Toothed bar under the sliding stage of a telescopic arm; a belt drives the stage through it.
- Datum: the middle of the stage's lower edge, an 8 mm aluminium plate 970 mm long that may be tapped.
- Belt: HTD 5M teeth, 25 mm wide, its land 12 mm below that edge. Pull up to 950 N.
- Stroke ±680 mm. The belt is held in mesh up to 283 mm from the arm's middle; eleven teeth must always engage.
- Two fixed guides at ±411, each 30 long with a slot 22.4 wide, steady the stage. The rack leaves and re-enters them at 0.5 m/s.
- A 5 mm pin enters the plate's edge at 472 mm and must be kept in.
- No lubrication. 600 a year.

The bar slides in its guides and meshes with a belt, both dry, so it is acetal. It is 22 mm wide, for 0.2 of play at each side, and 12 deep.

Its length of 950 mm does three jobs. At centre it lies in both guides. At full stroke 14 teeth still mesh, at 950 / 14 = 68 N each. And its end, at 475, covers the pin.

The grooves are milled at 5 mm pitch, 3.3 wide and 2.2 deep, with bevelled mouths. At 600 a year a mould of this length isn't worth making.

Seven M3 screws hold it, 140 apart. Their heads sink 6 mm into the toothed side, out of the belt's way, and cost only the middle of a tooth. The ends are bevelled 4 mm at both sides and on the toothed face, so that they find the guides and the belt again.

The model, in CadQuery:

```python
"""Rack. It is drawn upside down: its back, which meets the stage's edge, is on z = 0, and its teeth look up. The brief's datum is at (0, 11, 0)."""

import cadquery as cq

PITCH = 5
RACK_L, RACK_W, RACK_S, GROOVE_W, GROOVE_DEPTH, GROOVE_R, GROOVE_EDGE = 950, 22, 12, 3.3, 2.2, 1, 0.4  # HTD 5M; its end keeps the lower pulley pin in
RACK_XS = [140 * k for k in range(-3, 4)]
RACK_LEAD_IN = 4
CLEAR = {2: 2.4, 3: 3.4, 4: 4.5, 5: 5.5, 6: 6.6, 8: 9}


def groove_places(length):
    return [PITCH * (k + 0.5) - length / 2 for k in range(length // PITCH)]


def toothed(length, width, height):
    """A bar that has grooves for an HTD 5M belt along its top."""
    half, root, mouth = GROOVE_W / 2, height - GROOVE_DEPTH, GROOVE_W / 2 + GROOVE_EDGE
    flank = height - GROOVE_EDGE
    groove = (
        cq.Workplane("XZ")
        .moveTo(-mouth, height)
        .lineTo(-half, flank)
        .lineTo(-half, root + GROOVE_R)
        .tangentArcPoint((-half + GROOVE_R, root), relative=False)
        .lineTo(half - GROOVE_R, root)
        .tangentArcPoint((half, root + GROOVE_R), relative=False)
        .lineTo(half, flank)
        .lineTo(mouth, height)
        .close()
        .extrude(-width)
        .val()
    )
    grooves = (
        cq.Workplane("XY")
        .pushPoints([(x, 0) for x in groove_places(length)])
        .eachpoint(lambda loc: groove.moved(loc))
    )
    return cq.Workplane("XY").box(length, width, height, centered=(True, False, False)).cut(grooves)


side_lead_ins = (
    cq.Workplane("XY")
    .pushPoints([(k * RACK_L / 2, y) for k in (-1, 1) for y in (0, RACK_W)])
    .polygon(4, 2 * RACK_LEAD_IN)
    .extrude(RACK_S)
)
top_lead_ins = (
    cq.Workplane("XZ")
    .pushPoints([(k * RACK_L / 2, RACK_S) for k in (-1, 1)])
    .polygon(4, 2 * RACK_LEAD_IN)
    .extrude(-RACK_W)
)

rack = toothed(RACK_L, RACK_W, RACK_S).cut(side_lead_ins).cut(top_lead_ins)
rack = (
    rack.copyWorkplane(cq.Workplane("XY", origin=(0, RACK_W / 2, RACK_S)))
    .pushPoints([(x, 0) for x in RACK_XS])
    .cboreHole(CLEAR[3], 6, 6)
)

result = rack
```
